The head closes the cylinder of a swing-finger gripper and carries the finger's hinge. Datum: the cylinder's top face, on its axis; up is positive.

- Cylinder: M22 x 1 inside thread, 24.5 mm outside.
- The piston rod, 10 mm, needs guiding in a bush 10 x 12 x 8 mm. Magnets on the piston rise to -17.4 mm.
- The return spring (16.4 mm inside, 18.8 mm outside, up to 28.5 N) bears at -7.1 mm. Its chamber must breathe.
- The finger is 11 mm thick and hinges on a 3 x 20 mm pin, 8.3 mm off the axis at +7.8 mm.
- Its crank points across the axis, swings 45 degrees either side of level, and sweeps 16.3 mm from the hinge, down to -5.1 mm.
- Closed, the finger lies outward, and a pad 3.5 mm below the hinge, 2 to 5 mm outside it, must find a stop.
- Rod force is 147 N at 8.1 mm from the hinge, also when the finger closes on nothing.
- Quantity: 1,000 a year.

Closing on nothing is the worst case: the pad then takes the whole torque. It lands 2 to 4 mm outside the hinge, so the force is 147 × 8.1/3 = 400 N on about 21 mm², or 19 MPa. 6061 carries that. The head is turned from bar, so thread and bush seat share one chucking. Ears and slot are milled.

A 14.4 mm boss reaches down inside the spring to -15.7 mm and holds the bush. This guides the rod without making the tool longer.

Above, an 18 mm well goes down to -5.5 mm and clears the crank by 0.4 mm. A pocket opposite the hinge gives it room sideways.

The slot is 11.2 mm wide and its floor, at +4.3 mm, is the stop. The ears are 4.9 mm thick. Their 2.98 mm holes hold the pin by press fit, and 547/(3 × 8.8) = 21 MPa bears on them. A 1.6 mm hole vents the spring chamber into the well.

The model, in OpenSCAD:

```openscad
// Finger head. The cylinder's top face is at z = 76.7 here, not at 0; up is positive, and the hinge lies toward -x.

$fn = 96;
eps = 0.01;

EDGE = 0.3;  // broken edges and the mouths of holes
LEAD = 0.5;  // lead-in chamfers
SLOT_PLAY = 0.2;  // the finger in its slot
BUSH_WALL = 1;
BUSH_TAPER = 2 * tan(20);  // of the lead-in of the bush's seat
BUSH_FREE = 0.4;  // bores beside a bush are this much over the rod
DOWEL_PRESS = 0.02;  // their seats are reamed undersize
FG_HEAD_Z = 76.7;
FG_TOP_Z = 89;
FG_HEAD_D = 25;
FG_FLATS = 21;
FG_FLATS_Z = 80.5;
FG_EAR_X = 12.3;
FG_EAR_D = 33;  // the ears are milled from this diameter, and run out in a cone
FG_EAR_CONE = [77.2, 80];
FG_HINGE_X = -8.3;
FG_HINGE_Z = 84.5;
FG_HINGE_D = 3;
FG_ROD_D = 10;
FG_GUIDE_D = 14.4;  // a boss inside the spring holds the rod's bush
FG_GUIDE_Z = 61;
FG_BUSH_L = 8;
FG_THREAD_D = 22;  // M22 x 1
FG_THREAD_L = 6;
FG_SPIGOT_Z = 69.6;
FG_WELL_D = 18;
FG_WELL_Z = 71.2;
FG_VENT_D = 1.6;
FG_VENT_Y = 8.1;
FG_POCKET_X = 10;
FG_POCKET_Z = 78.2;
FG_POCKET_R = 2.2;
FINGER_T = 11;
FINGER_PAD_Z = -3.5;

function reversed(list) = [for (i = [len(list) - 1 : -1 : 0]) list[i]];

// Both outlines run upward, as [diameter, z].
module half_section(outside, inside)
    polygon([for (p = concat(outside, reversed(inside))) [p[0] / 2, p[1]]]);

// The H7 seat of a wrapped bush from its mouth at z, going up (1) or down (-1), to its shoulder.
function bush_seat(bore, z, way, depth) =
    let (d = bore + 2 * BUSH_WALL)
    [[d + LEAD * BUSH_TAPER, z], [d, z + way * LEAD], [d, z + way * depth], [bore + BUSH_FREE, z + way * depth]];

// Section through the lead-in of a slot whose walls end at x = edge.
module slot_mouth(edge, width)
    polygon([
        [edge - EDGE, -width / 2],
        [edge + EDGE, -width / 2 - 2 * EDGE],
        [edge + EDGE, width / 2 + 2 * EDGE],
        [edge - EDGE, width / 2]
    ]);

FG_SLOT = FINGER_T + SLOT_PLAY;
FG_STOP_Z = FG_HINGE_Z + FINGER_PAD_Z;

// A threaded stud from its shoulder at z: relief, thread and chamfer.
function stud_outline(d, pitch, z, way, length) =
    let (
        core = d - 1.4 * pitch,
        relief = 1.5 * pitch,
        steps = [[core, 0], [core, relief], [d, relief], [d, length - 0.7 * pitch], [core, length]]
    )
    [for (s = steps) [s[0], z + way * s[1]]];

FG_SPIGOT_D = FG_THREAD_D - 1.4;
FG_GUIDE_OUT = [
    [FG_GUIDE_D - 2 * EDGE, FG_GUIDE_Z],
    [FG_GUIDE_D, FG_GUIDE_Z + EDGE],
    [FG_GUIDE_D, FG_SPIGOT_Z]
];
FG_HEAD_OUT = concat(
    [[FG_SPIGOT_D - 2 * EDGE, FG_SPIGOT_Z], [FG_SPIGOT_D, FG_SPIGOT_Z + EDGE]],
    reversed(stud_outline(FG_THREAD_D, 1, FG_HEAD_Z, -1, FG_THREAD_L)),
    [[FG_HEAD_D, FG_HEAD_Z], [FG_HEAD_D, FG_EAR_CONE[0]], [FG_EAR_D, FG_EAR_CONE[1]], [FG_EAR_D, FG_TOP_Z]]
);
FG_BUSH_SEAT = bush_seat(FG_ROD_D, FG_GUIDE_Z, 1, FG_BUSH_L);
FG_HEAD_IN = concat(
    FG_BUSH_SEAT,
    [[FG_ROD_D + BUSH_FREE, FG_WELL_Z], [FG_WELL_D, FG_WELL_Z], [FG_WELL_D, FG_TOP_Z]]
);

// The head from above: round behind and square at the ears, with flats above FG_FLATS_Z.
module envelope() {
    height = FG_TOP_Z + 1;
    intersection() {
        union() {
            cylinder(d = FG_HEAD_D, h = height);
            translate([-FG_EAR_X, -FG_FLATS / 2, 0])
                cube([FG_EAR_X, FG_FLATS, height]);
        }
        union() {
            translate([-FG_HEAD_D, -FG_HEAD_D, 0])
                cube([2 * FG_HEAD_D, 2 * FG_HEAD_D, FG_FLATS_Z]);
            translate([-FG_EAR_X, -FG_FLATS / 2, 0])
                cube([2 * FG_HEAD_D, FG_FLATS, height]);
        }
    }
}

module hinge_hole() {
    sink_r = FG_HINGE_D / 2 + EDGE;
    translate([FG_HINGE_X, -FG_FLATS / 2, FG_HINGE_Z])
        rotate([-90, 0, 0])
            translate([0, 0, -eps]) {
                cylinder(d = FG_HINGE_D - DOWEL_PRESS, h = FG_FLATS + 2 * eps);
                cylinder(r1 = sink_r + eps, r2 = 0, h = sink_r + eps);
            }
}

difference() {
    intersection() {
        rotate_extrude()
            half_section(concat(FG_GUIDE_OUT, FG_HEAD_OUT), FG_HEAD_IN);
        envelope();
    }

    // the closed finger lies on this floor
    translate([-FG_HEAD_D, -FG_SLOT / 2, FG_STOP_Z])
        cube([FG_HEAD_D, FG_SLOT, FG_TOP_Z]);
    translate([0, 0, FG_STOP_Z])
        rotate([0, 0, 180])
            linear_extrude(height = FG_HEAD_D)
                slot_mouth(FG_EAR_X, FG_SLOT);

    // room for the crank
    translate([0, -FG_SLOT / 2, FG_POCKET_Z])
        linear_extrude(height = FG_HEAD_D)
            offset(r = FG_POCKET_R)
                offset(delta = -FG_POCKET_R)
                    square([FG_POCKET_X, FG_SLOT]);

    hinge_hole();

    // vent of the spring side
    translate([0, FG_VENT_Y, FG_SPIGOT_Z - eps])
        cylinder(d = FG_VENT_D, h = FG_WELL_Z - FG_SPIGOT_Z + 2 * eps);
}
```
